Each finger of a prosthetic hand pivots on this block. Datum: the pivot axis, lying along x; y to the hand's back, z to the fingertip.

- Finger: a channel 10 mm wide inside, 14 outside, with its back face at y = 5.8. It swings 80° toward the palm; a crossbar in it never comes nearer the axis than 4 mm. Its 3 mm pin runs in two bushes, 4.5 mm outside, flanges 0.75 thick.
- Coupling rod: 1.5 mm thick, central, on a 2 mm pin at y = 2.9, z = 5.7.
- Lead screw: along z at y = 1, with a thrust bearing 8 mm across and 3.5 high, its lower face at z = -12.8.
- Drive link: 1.5 mm thick, central, runs up to the finger in front of you; its back edge comes as near as y = -3.8.
- Drive housing: 15 mm wide, meets you at z = -13.5 with two 1.5 mm pins at x = ±5.6, y = 5.45.
- Frame: face y = 7.5, one M3 at z = -6.3.

The screw pulls with 254 N. A push on the open finger makes 5.8 N·m backwards. 800 yearly.

The backward 5.8 N·m must not reach the screw, so the block itself is the stop. A wall behind the finger, from y = 5.82 to 7.5, rises to z = 8 and meets the finger's back face. Centred 5.3 mm up, the force is 1.1 kN. The wall's wings see about 200 MPa where they join the lug, so I choose 7075-T6.

The lug is 8.3 mm wide, which leaves 0.1 mm beside each bush flange in the 10 mm channel. Its nose has a 3.3 mm radius, inside the 4 mm that the crossbar keeps, and the front below is cut back for the same bar. A 1.8 mm slit takes the rod.

The bearing seat is bored 4.2 mm deep from below, with the lug above it to take the screw's pull. Milling puts pivot, rod pin and slit in one set-up, since their spacing sets how the finger curls. It is then anodised.

The part in FreeCAD (millimetres):

```python
"""Knuckle block. Carries the knuckle's bushes, the rod's fixed pin and the screw's thrust bearing; its wall bears the load on the open finger"""

import math
import FreeCAD as App
import Part
from FreeCAD import Vector

PITCH = {1.6: 0.35, 2: 0.4, 3: 0.5}
LEFT = Vector(-1, 0, 0)
FRONT = Vector(0, -1, 0)
UP = Vector(0, 0, 1)


def swung(radius, angle):
    """(y, z) of a point on a finger joint, the angle counted from the finger's line toward the palm."""
    return -radius * math.sin(math.radians(angle)), radius * math.cos(math.radians(angle))


LINK_PIN_SEAT = 2
KNUCKLE_BUSH_D, KNUCKLE_BUSH_FLANGE = 4.5, 0.75  # wrapped steel, 3 x 4.5 x 4
ROD_FOOT = swung(6.4, -27)
CHANNEL_W = 10
SIDE_PLAY = 0.1
SLOT_W = 1.8
KNUCKLE_W = CHANNEL_W - 2 * (KNUCKLE_BUSH_FLANGE + SIDE_PLAY)
CHEEK_R = 5.8
MODULE_W, SEAT_Y, SCREW_Y = 15, 7.5, 1
BLOCK_Z, BLOCK_FRONT, LUG_R, LUG_TOP, ROD_SLOT_Z = (-13.5, -8.7), -3.7, 3.3, 8, 3.1
BLOCK_SCREW_Z = -6.3
SPRING_PIN_D, SPRING_PIN_L, MODULE_PINS = 1.5, 8, [(side * 5.6, 5.45) for side in (-1, 1)]
THRUST_BEARING_D, THRUST_BEARING_WIDTH = 8, 3.5
SEAT_LEAD_IN = 0.4
BOND_GAP = 0.02
THRUST_Z = BLOCK_Z[0] + 0.7


def drilling(kind, d, at, along, depth, sink=0, blind=False):
    """The cutters for one hole."""
    cutters = [Part.makeCylinder(d / 2, depth, at, along)]
    if blind:
        r, drilled_depth = d / 2, depth
        if kind == "tap":
            r, drilled_depth = (d - PITCH[d]) / 2, depth + 2 * PITCH[d]
            cutters.append(Part.makeCylinder(r, drilled_depth, at, along))
        cutters.append(Part.makeCone(r, 0, 0.6 * r, at + along * drilled_depth, along))
    if sink:
        cutters.append(Part.makeCone(sink / 2, d / 4, sink / 2 - d / 4, at, along))
    return cutters


def prism(edges, width):
    """A profile in the YZ plane, extruded to both sides."""
    face = Part.Face(Part.Wire(edges))
    face.translate(Vector(-width / 2, 0, 0))
    return face.extrude(Vector(width, 0, 0))


def corner(solid, place):
    """The prism's lengthwise edge nearest to that (y, z) place."""
    return min(solid.Edges, key=lambda e: e.CenterOfMass.distanceToPoint(Vector(0, *place)))


def lug_holes(width, bush_d, rod_pin):
    """Seats for a joint's two bushes and for the coupling rod's pin."""
    cutters = []
    for d, place in ((bush_d, (0, 0)), (LINK_PIN_SEAT, rod_pin)):
        cutters += drilling("ream", d, Vector(width / 2, *place), LEFT, width, d + 0.4)
    return cutters


def module_pin_holes(along):
    cutters = []
    for place in MODULE_PINS:
        cutters += drilling("drill", SPRING_PIN_D, Vector(*place, BLOCK_Z[0]), along, SPRING_PIN_L / 2 + 0.1, SPRING_PIN_D + 0.4, True)
    return cutters


BLOCK_HOLES = [
    *lug_holes(KNUCKLE_W, KNUCKLE_BUSH_D, ROD_FOOT),
    *module_pin_holes(UP),
    *drilling("tap", 3, Vector(0, SEAT_Y, BLOCK_SCREW_Z), FRONT, 6.3, blind=True),
]
THRUST_SEAT = drilling("ream", THRUST_BEARING_D + BOND_GAP, Vector(0, SCREW_Y, BLOCK_Z[0]), UP,
                       THRUST_Z + THRUST_BEARING_WIDTH - BLOCK_Z[0], THRUST_BEARING_D + SEAT_LEAD_IN)

bottom, top = BLOCK_Z

nose = [Vector(0, *swung(LUG_R, angle)) for angle in (54, 77, 100)]
throat, peak, ridge = (-2, -7.2), (1.7, LUG_TOP), (SEAT_Y, LUG_TOP)
outline = [Vector(0, *p) for p in (throat, (BLOCK_FRONT, top), (SEAT_Y, top), ridge, peak)]
lug = prism([Part.Arc(*nose).toShape(), *Part.makePolygon([nose[2], *outline, nose[0]]).Edges], KNUCKLE_W)
lug = lug.makeFillet(2.1, [corner(lug, throat)])
lug = lug.makeFillet(2.3, [corner(lug, peak)])

stop = CHEEK_R + 0.02
outline = [Vector(0, *p) for p in ((BLOCK_FRONT, bottom), (SEAT_Y, bottom), ridge, (stop, LUG_TOP), (stop, top), (BLOCK_FRONT, top))]
base = prism(Part.makePolygon([*outline, outline[0]]).Edges, MODULE_W)
base = base.makeFillet(2.1, [corner(base, (stop, top))])

block = lug.fuse(base).removeSplitter()
block = block.cut(Part.makeBox(SLOT_W, 40, 20, Vector(-SLOT_W / 2, -20, ROD_SLOT_Z)))
block = block.cut([*THRUST_SEAT, *BLOCK_HOLES])

result = block.removeSplitter()
Part.show(result)
```
